On a heated shaker, a loose metal block full of sample tubes has to be pressed onto its heating plate. This part does it, between the block's top and the cover bolted over it. x and y are from the block's middle, in mm.

- Press down with about 100 N, cold or at 100 °C, when the cover's ceiling stands 2 mm above the block. The block's top is 98 x 76.5.
- Leave 24 tubes free, 10.8 across, at x = ±8, ±24, ±40 and y = ±10, ±30.
- Stay on the cover when that is lifted, by four pegs in its ceiling: 3.6 across, 1.6 long, at (±45, ±20).
- Fit the cover's inside, 104 x 81. Eight narrow ribs reach in further, to 98.8 x 77.3.
- Keep a spilt tube's contents on the block.
- Go through the autoclave at 121 °C with the cover; 1,500 are needed yearly.

A spring that also seals, in a 2 mm gap and at 121 °C, points to closed-cell silicone sponge. It is 3 mm thick and squeezed by a third, where this grade gives about 70 kPa. If the gap is 0.1 mm off, the 1 mm of squeeze and the force change by only about a tenth.

The force is set by the area. A frame round the tubes, a 4 mm bar down the middle and four tabs bear on about 1,380 mm² of the block: 1,380 x 0.07 = 97 N. A full sheet with 24 holes would press several times harder and load the cover for nothing.

Two windows of 44 x 72 mm leave each tube at least 0.6 mm of air. The frame is unbroken, so a spill that runs in past the tubes stays on the block. It overlaps the block's edge by 0.8 mm; the cover's ribs dent it by 0.4 mm, which sponge allows.

The tabs carry 3 mm holes, which stretch over the 3.6 mm pegs and hold without glue. The outline is plain, so a steel-rule die cuts it from sheet.

CAD program (FreeCAD, mm):

```python
"""Block cushion. Silicone sponge, squeezed by a third: it presses the block down with about 100 N, hot or cold,
keeps the cover's top off the metal, and keeps spills on the block"""

import FreeCAD as App
import Part
from FreeCAD import Vector


def corners(x, y):
    return [(-x, -y), (x, -y), (x, y), (-x, y)]


def pair(x, *rest):
    return [(-x, *rest), (x, *rest)]


CUSHION_T = 3
CUSHION_PEGS = corners(45, 20)
BLOCK_W = 98
BLOCK_D = 76.5
BLOCK_R = 3


def rounded_plate(x, y, width, depth, radius):
    """Plate of the cushion's thickness, centred on x, y, with rounded corners"""
    plate = Part.makeBox(width, depth, CUSHION_T, Vector(x - width / 2, y - depth / 2, 0))
    uprights = [e for e in plate.Edges if e.BoundBox.ZLength > CUSHION_T / 2]
    return plate.makeFillet(radius, uprights)


cushion = rounded_plate(0, 0, BLOCK_W + 1.6, BLOCK_D + 1.6, BLOCK_R)
cushion = cushion.cut([rounded_plate(x, y, 44, 72, 6) for x, y in pair(24, 0)])
cushion = cushion.multiFuse([rounded_plate(x, y, 9.2, 9.2, 3) for x, y in CUSHION_PEGS])
cushion = cushion.cut([Part.makeCylinder(1.5, CUSHION_T, Vector(x, y, 0)) for x, y in CUSHION_PEGS])

result = cushion.removeSplitter()
Part.show(result)
```
